Two 4 mm air hoses and a thin sensor lead run along the top of a robot's forearm, and need support at two points before they enter the wrist. The forearm offers a small raised pad, 11 mm long, with two M4 threads 20 mm apart across the arm. Measured from the line of these threads, the lines are tied about 73 mm in front and 33 mm behind, raised a little so that they clear the casting. The next link turns past a face 53 mm behind the threads, and the bracket must stop short of it. If a hose snags, the bracket's end should bear 70 N without staying bent. 1,500 a year.

The snagged hose sets the material and thickness. The front end reaches 109 mm from the screws, so 70 N bends the screw line with 7,630 N mm. Two 4.5 mm holes leave 23 mm of the 32 mm width there. In 3.04 mm sheet the section modulus is 23 × 3.04² / 6 = 35 mm³, and the stress 215 MPa. S235 just bears that; a soft drawing steel might not.

The strip is laser cut and bent three times. Its middle lies flat on the pad. The front leg rises gently, then more steeply at the end, and the rear leg slopes up. This keeps the lines off the casting and leads them away in a curve.

At each tie the strip narrows to 14 mm over a length of 8 mm, so a cable tie cannot wander. The rear end stops 42.6 mm behind the screws, 10.4 mm short of the face that the turning link passes.

The part in build123d (millimetres):

```python
"""Forearm bracket. z = 0 is the pad's face, the line of the two threads lies at x = -150, and the front is toward -x.
The third pad hole is a spare thread of the forearm under the rear leg, which the bracket leaves free."""

import math
from collections import namedtuple
from build123d import *

CLEAR = {2.5: 2.9, 3: 3.4, 4: 4.5, 5: 5.5, 8: 9, 12: 13.5}
THICK_SHEET = 3.04
UP = (Align.CENTER, Align.CENTER, Align.MIN)


def plane(origin, x_dir, z_dir):
    return Plane(origin=origin, x_dir=x_dir, z_dir=z_dir)


Y = Vector(0, 1, 0)
Z = Vector(0, 0, 1)
FOREARM_PAD_HOLES = [(-150, -10), (-150, 10), (-120, 0)]


def disc(d, low, high, at=Plane.XY, points=((0, 0),), mode=Mode.ADD):
    """Cylinders between two levels of a plane."""
    with Locations(at.offset(low)), Locations(*points):
        Cylinder(d / 2, high - low, align=UP, mode=mode)


Fold = namedtuple("Fold", "corners t radius")  # corners: of the sheet's middle line


def folded(fold, low, high):
    corners, t, radius = fold
    points = [Vector(*corner) for corner in corners]
    normals = [Z.cross((b - a).normalized()) for a, b in zip(points, points[1:])]
    mitres = [(a + b) / (1 + a.dot(b)) * t / 2 for a, b in zip(normals[:1] + normals, normals + normals[-1:])]
    with BuildSketch(Plane.XZ.offset(-high)) as profile:
        Polygon(*(p - m for p, m in zip(points, mitres)), *(p + m for p, m in zip(points[::-1], mitres[::-1])), align=None)
        for k in range(1, len(points) - 1):
            inward = mitres[k] * math.copysign(1, normals[k - 1].cross(normals[k]).Z)
            fillet(profile.vertices().sort_by_distance(points[k] + inward)[0], radius)
            fillet(profile.vertices().sort_by_distance(points[k] - inward)[0], radius + t)
    extrude(profile.sketch, amount=high - low, dir=-Y)


def pierce(d, points, at=Plane.XY, reach=4):
    disc(d, -reach, reach, at, points, Mode.SUBTRACT)


def on_leg(fold, leg, share):
    """The sheet's middle plane, that far along a leg."""
    a, b = (Vector(x, 0, z) for x, z in fold.corners[leg:leg + 2])
    return plane(a + (b - a) * share, b - a, (b - a).cross(Y))


def waist(at):
    """Two notches that keep a cable tie in its place."""
    with Locations(at), Locations((0, -13), (0, 13)):
        Box(8, 12, 2 * THICK_SHEET, mode=Mode.SUBTRACT)


FOREARM_BRACKET_FOLD = Fold([(-259, 22), (-243, 7.5), (-165, THICK_SHEET / 2), (-137, THICK_SHEET / 2), (-108, 13)], THICK_SHEET, THICK_SHEET)
FOREARM_TIES = [on_leg(FOREARM_BRACKET_FOLD, 1, 0.26), on_leg(FOREARM_BRACKET_FOLD, 3, 0.7)]

with BuildPart() as bracket:
    folded(FOREARM_BRACKET_FOLD, -16, 16)
    for at in FOREARM_TIES:
        waist(at)
    pierce(CLEAR[4], FOREARM_PAD_HOLES[:2])

result = bracket.part
```
